- A camcorder of 0.55 kg is fixed by hand to a sliding plastic base; this is the screw that does it.
- Datum: the underside of the base's deck, heights upward.
- Deck: 2.3 mm thick with a 6.6 mm hole. On it lies a 1 mm rubber pad with an 11 mm hole, so the camcorder rests at 3.3.
- Camcorder: 1/4-20 UNC socket, 6 mm deep. The thread should enter by 4 to 5.5 mm.
- Below the deck there is 9.2 mm of height, and 12 mm from the axis to the nearest side wall.
- The screw must stay with the base when the camcorder is off.
- Load: 16 N when the camcorder is jerked at 3 g.
- Salty hands, damp air; tightened by fingers or a coin.
- 1,500 a year.

The screw is turned from 316 stainless, since wet hands handle it. The load is tiny, so fingers and the socket's depth decide the sizes.

The head is 20 mm across, which leaves 2 mm to the side wall, and 5 mm high, which leaves 4.2 mm below. A 2 mm slot across it takes a coin.

The 1/4-20 thread starts at height 3.3, level with the pad, and is 4.7 mm long. That gives 3.7 turns and ends 1.3 mm short of the socket's floor, so the camcorder is clamped before the screw bottoms.

Between head and thread the neck is thinned to 4 mm. The thread passes up through the 6.6 mm hole, and a 0.7 mm clip then snaps round the neck on top of the deck. It lies inside the pad's hole, below the camcorder, and keeps the screw captive. Deck and clip take up 3.0 mm of the 3.3 mm neck, so the screw still turns freely.

CAD program (CadQuery, mm):

```python
"""Camera screw."""

import cadquery as cq

TRIPOD_D = 6.35
CAMERA_KNOB = ((20, 5), (4, 3.3), 4.7)
COIN_SLOT = 2


def thumb_screw(head, neck, thread):
    """1/4-20 UNC, up from the head's bearing face. head and neck are diameter and length."""
    r, end = TRIPOD_D / 2, neck[1] + thread
    slot = (
        cq.Workplane("XY", origin=(0, 0, -head[1]))
        .box(head[0], COIN_SLOT, COIN_SLOT, centered=(True, True, False))
    )
    return (
        cq.Workplane("XZ")
        .polyline([
            (0, -head[1]),
            (head[0] / 2 - 0.5, -head[1]),
            (head[0] / 2, 0.5 - head[1]),
            (head[0] / 2, -0.5),
            (head[0] / 2 - 0.5, 0),
            (neck[0] / 2, 0),
            (neck[0] / 2, neck[1]),
            (r, neck[1]),
            (r, end - 0.8),
            (r - 0.8, end),
            (0, end),
        ])
        .close()
        .revolve(360, (0, 0, 0), (0, 1, 0))
        .cut(slot)
    )


result = thumb_screw(*CAMERA_KNOB)
```
